Design the body of the drive that turns a running robot's leg about its vertical axis. The datum is the mounting face; plus is toward the output.

- Mount: a plate with an 86 mm bore and six M4 screws on a 95 mm circle. The room behind it is 105 mm wide.
- Output bearing: crossed roller, 80 mm outside, from +9 to +22. A ring with an M82 × 1 thread holds it, ending at +27.5.
- Ring gear: 76 mm outside, from −9 to +8.7, bonded in.
- Front rotor bearing: 24 mm outside, from −14.8 to −9.8, bonded in.
- Stator: 85 mm outside, bonded in; core from −20 to −33, windings from −14.5 to −38.5, up to 80.6 mm across.
- End shield: seats at −41.5, with four M2 screws on a 90 mm circle.
- Loads: 93 N m of drive torque, 1,350 N along the axis away from the plate, and 274 N m of tilt.
- 120 a year.

Bearing, gear, rotor and stator must share one axis, so a single turned piece of 7075 holds all four. A 4.5 mm bulkhead parts gears from motor and carries the front rotor bearing in a 24.03 mm seat against a lip.

The output side steps inward: 80 mm for the bearing, then 76 mm for the ring gear, whose step also stops the bearing. On the motor side a shoulder sets the stator's depth, and its bore leaves room for the windings. The wall round the stator is 5 mm, which takes the end shield's M2 threads.

The nose is 85.85 mm across, a close fit in the 86 mm bore. Behind it a 102 mm collar, 13.5 mm long, gives depth for the M4 threads. The worst screw sees 4 × 274 / (6 × 0.095) + 1,350 / 6 = 2.1 kN. Beyond the collar the body drops to 95 mm to save weight.

CAD program (build123d, mm):

```python
"""Yaw housing. Nose with the output bearing and the gears, bulkhead, and the stator's bore.

The mounting face, the brief's datum, lies on z = -36; +z points toward the output.
"""

import math
from typing import NamedTuple
from build123d import *

SPIGOT = 0.15
BOND = 0.04
PRESS = 0.02  # interference of a dowel, a bush, a knurled shank or a ball bearing
SLIP = 0.03  # play of a dowel in a link, and of a rotor bearing in its seat
LEAD = 0.5  # lead-in chamfer
PITCH = {2: 0.4, 3: 0.5, 4: 0.7, 5: 0.8, 6: 1, 8: 1.25}


class Driver(NamedTuple):
    """One size of driver board, with its wires and its supply lead: 48 V, ground, and a CAN pair out and back."""

    name: str
    diameter: float
    circle: float  # of its screws
    room: float  # under the cover
    phases: tuple  # the wires' holes: size, pitch and row
    supply: tuple  # where 48 V and ground come in, and go on
    wire: tuple  # mm2 of a phase or supply wire, its diameter in PTFE, and its hole in the end shield
    lead: float  # over the sheath
    plug: tuple  # diameter, length, nose, amperes, the poles' diameter


LARGE_DRIVER = Driver("Large", 112, 104, 8.5, (3.75, 24, -45), ((40, -5), (40, 5)), (4, 3.5, 8.5), 10, (20, 26, 14, 90, 6))
MEDIUM_DRIVER = Driver("Medium", 68, 62, 8.5, (3, 14, -26.5), ((22, -3), (22, 3), (20, 9), (16.5, 15)), (2.5, 2.8, 6.5), 7, (14, 21, 10, 50, 4))


class Drive(NamedTuple):
    """One size of joint module. Its axis is z, its hub's face lies on z = 0, and all else lies below."""

    name: str
    ratio: int
    motor: tuple  # stator's diameter, stack, length over the windings, stator's bore, rotor's bore, bare rim, slots
    rating: tuple  # rated N m, peak N m, rpm, grams of the stator, grams of the rotor
    bearing: tuple  # crossed rollers: bore, outside, width, static kN, grams of the outer and of the inner ring
    gears: tuple  # length, grams, diameter of the drive pins, centre screw, its length
    teeth: tuple  # width of the output stage and of the fast one; peak N m, at which the flanks see 1500 MPa
    hub: tuple  # flange's diameter and thickness, screw circle, thread, recess, shoulder, seal's outside
    mount: tuple  # screw circle, thread, collar ahead of the bulkhead, the thread's depth
    shell: tuple  # diameters of the collar, the body and the rear rim; thread of the board's screws
    shaft: tuple  # rotor bearings' number, bore and outside; the sun's shank
    board: Driver

    nose = property(lambda d: d.bearing[1] + 6)
    z_nose = property(lambda d: -d.hub[1] - 0.5)
    z_bearing = property(lambda d: d.z_nose - LOCK_RING)
    z_gears = property(lambda d: d.z_bearing - d.bearing[2])
    z_bulkhead = property(lambda d: d.z_gears - d.gears[0])
    z_mount = property(lambda d: d.z_bulkhead + d.mount[2])
    z_motor = property(lambda d: d.z_bulkhead - BULKHEAD)
    z_stack = property(lambda d: d.z_motor - 1 - (d.motor[2] - d.motor[1]) / 2)
    z_shield = property(lambda d: d.z_motor - d.motor[2] - 2)
    z_rim = property(lambda d: d.z_shield - SHIELD / 2)
    z_board = property(lambda d: d.z_shield - SHIELD)
    z_end = property(lambda d: d.z_board - d.board.room - COVER_WALL)
    z_front_bearing = property(lambda d: d.z_bulkhead - 0.8)
    z_rear_bearing = property(lambda d: d.z_shield + SHIELD_DISH + WAVE_SPRING[0])
    z_notch = property(lambda d: d.z_board - d.board.room / 2)
    cover_circle = property(lambda d: (d.motor[0] + d.shell[2]) / 2)
    cover_screw = property(lambda d: 3 if d.shell[2] - d.motor[0] > 12 else 2)
    tail = property(lambda d: d.shaft[1] - 2)
    pin_circle = property(lambda d: d.bearing[0] - d.gears[2] - 4)
    z_joint = property(lambda d: d.z_gears + CARRIER_STUB)
    z_planets = property(lambda d: d.z_gears - CARRIER_PLATES[0])
    rated = property(lambda d: round(d.rating[0] * d.ratio * GEAR_EFFICIENCY))
    peak = property(lambda d: round(d.rating[1] * d.ratio * GEAR_EFFICIENCY))
    speed = property(lambda d: round(d.rating[2] * 6 / d.ratio))


LOCK_RING = 5.5
BULKHEAD = 4.5
SHIELD = 4
COVER_WALL = 2
SHIELD_DISH = 2
WAVE_SPRING = (1, 1.5, 0.25, 1.2)
GEAR_EFFICIENCY = 0.95
CARRIER_STUB, CARRIER_PLATES = 4, (1.5, 3)  # the output carrier's journal in the bearing, its flange, and the fast stage's carrier
LARGE = Drive("Large", 30, (115, 20, 33, 87, 72, 2.8, 24), (3.4, 9.6, 4200, 760, 300), (60, 90, 13, 24.3, 173, 127), (22, 680, 5, 8, 14), (10, 7, 300),
              (86, 8, 74, 6, 50, 66, 82), (108, 5, 10, 9.5), (120, 120, 128, 3), ("6802", 15, 24, 9), LARGE_DRIVER)
YAW = Drive("Yaw", 25, (85, 13, 24, 63, 51, 2.2, 18), (1.4, 3.9, 3000, 332, 120), (50, 80, 13, 20.9, 157, 113), (18, 425, 5, 8, 14), (8, 5, 200),
            (76, 8, 64, 5, 40, 56, 72), (95, 4, 9, 8.5), (102, 95, 95, 2), ("6802", 15, 24, 9), MEDIUM_DRIVER)
REAR_RIM, COLLAR_POCKETS = 9, {"Large": (9.5, 15), "Medium": (5.8, 10)}  # between the collar's threads: diameter, and degrees to either side
KNEE_MOUNT_SCREWS, KNEE_MOUNT_DOWELS = (60, 120, 240, 300), (0, 180)
X, Y, Z = Vector(1, 0, 0), Vector(0, 1, 0), Vector(0, 0, 1)
DOWN = (Align.CENTER, Align.CENTER, Align.MAX)
CUT = Mode.SUBTRACT
ACROSS = {"x": (Plane.YZ, X), "y": (Plane.XZ, Y), "z": (Plane.XY, Z)}


def polar(radius, degrees):
    return radius * math.cos(math.radians(degrees)), radius * math.sin(math.radians(degrees))


def circle_of(diameter, count, start=0):
    return [polar(diameter / 2, start + 360 * k / count) for k in range(count)]


def half_section(corners):
    """The half section (r, z) of a turned piece; a corner (r, z, c) is chamfered."""
    points = []
    for k, corner in enumerate(corners):
        here = Vector(corner[0], 0, corner[1])
        near = [Vector(c[0], 0, c[1]) for c in (corners[k - 1], corners[(k + 1) % len(corners)])]
        points += [here + (p - here).normalized() * corner[2] for p in near] if len(corner) > 2 else [here]
    return Face(Wire.make_polygon(points))


def spots(axis, level, points, centre=(0, 0)):
    """The points of a sketch, on the plane at that level of the axis."""
    plane, way = ACROSS[axis]
    return [plane.from_local_coords((u + centre[0], v + centre[1])) + way * level for u, v in points]


def aimed(points, way):
    """A place at each point whose -z runs along the way."""
    return [Plane(p, z_dir=-Vector(way)).location for p in points]


def drill(points, way, diameter, depth):
    with Locations(*aimed(points, way)):
        Cylinder(diameter / 2, depth, align=DOWN, mode=CUT)


def tap(points, way, size, depth):
    """Blind threads, with the core hole drilled on past them."""
    drill(points, way, size, depth)
    drill(points, way, round(size - PITCH[size], 1), depth + 2.5 * PITCH[size])


def mount_holes(d):
    return circle_of(d.mount[0], 6, 30)


def round_circle(diameter, angles):
    return [polar(diameter / 2, a) for a in angles]


def cover_holes(d):
    return circle_of(d.cover_circle, 4, 45)


d = YAW

(collar, body, rim, _), bearing, nose = d.shell, d.bearing[1] / 2, (d.nose - SPIGOT) / 2
stator, rotor_seat, lip = (d.motor[0] + BOND) / 2, (d.shaft[2] + SLIP) / 2, d.shaft[2] / 2 - 1.5
outside = [(nose, d.z_nose, LEAD), (nose, d.z_mount), (collar / 2, d.z_mount, LEAD)]
if collar > body:
    outside += [(collar / 2, d.z_motor), (body / 2, d.z_motor)]
if rim > body:
    outside += [(body / 2, d.z_rim + REAR_RIM), (rim / 2, d.z_rim + REAR_RIM, *([1] if collar == body else []))]
inside = [(stator, d.z_rim, LEAD), (stator, d.z_stack), (stator - d.motor[5] + 1, d.z_stack), (stator - d.motor[5] + 1, d.z_motor),
          (rotor_seat, d.z_motor, 0.3), (rotor_seat, d.z_front_bearing), (lip, d.z_front_bearing), (lip, d.z_bulkhead),
          (bearing - 2, d.z_bulkhead), (bearing - 2, d.z_gears, 0.3), (bearing, d.z_gears), (bearing, d.z_bearing, 0.45),
          (bearing + 1.2, d.z_bearing), (bearing + 1.2, d.z_bearing + 1.5), (bearing + 1, d.z_bearing + 1.5), (bearing + 1, d.z_nose)]
with BuildPart() as housing:
    revolve(half_section([*outside, (rim / 2, d.z_rim), *inside]), Axis.Z)
    tap(spots("z", d.z_mount, mount_holes(d)), -Z, d.mount[1], d.mount[3])
    if d is LARGE:
        tap(spots("z", d.z_mount, round_circle(d.mount[0], KNEE_MOUNT_SCREWS)), -Z, d.mount[1], d.mount[3])
        drill(spots("z", d.z_mount, round_circle(d.mount[0], KNEE_MOUNT_DOWELS)), -Z, d.mount[1] - PRESS, d.mount[1])
    if d.name in COLLAR_POCKETS:
        size, aside = COLLAR_POCKETS[d.name]
        drill(spots("z", d.z_mount, [p for s in (-1, 1) for p in circle_of(d.mount[0], 6, s * aside)]), -Z, size, d.mount[2])
    tap(spots("z", d.z_rim, cover_holes(d)), Z, d.cover_screw, 5.5)

result = housing.part
```
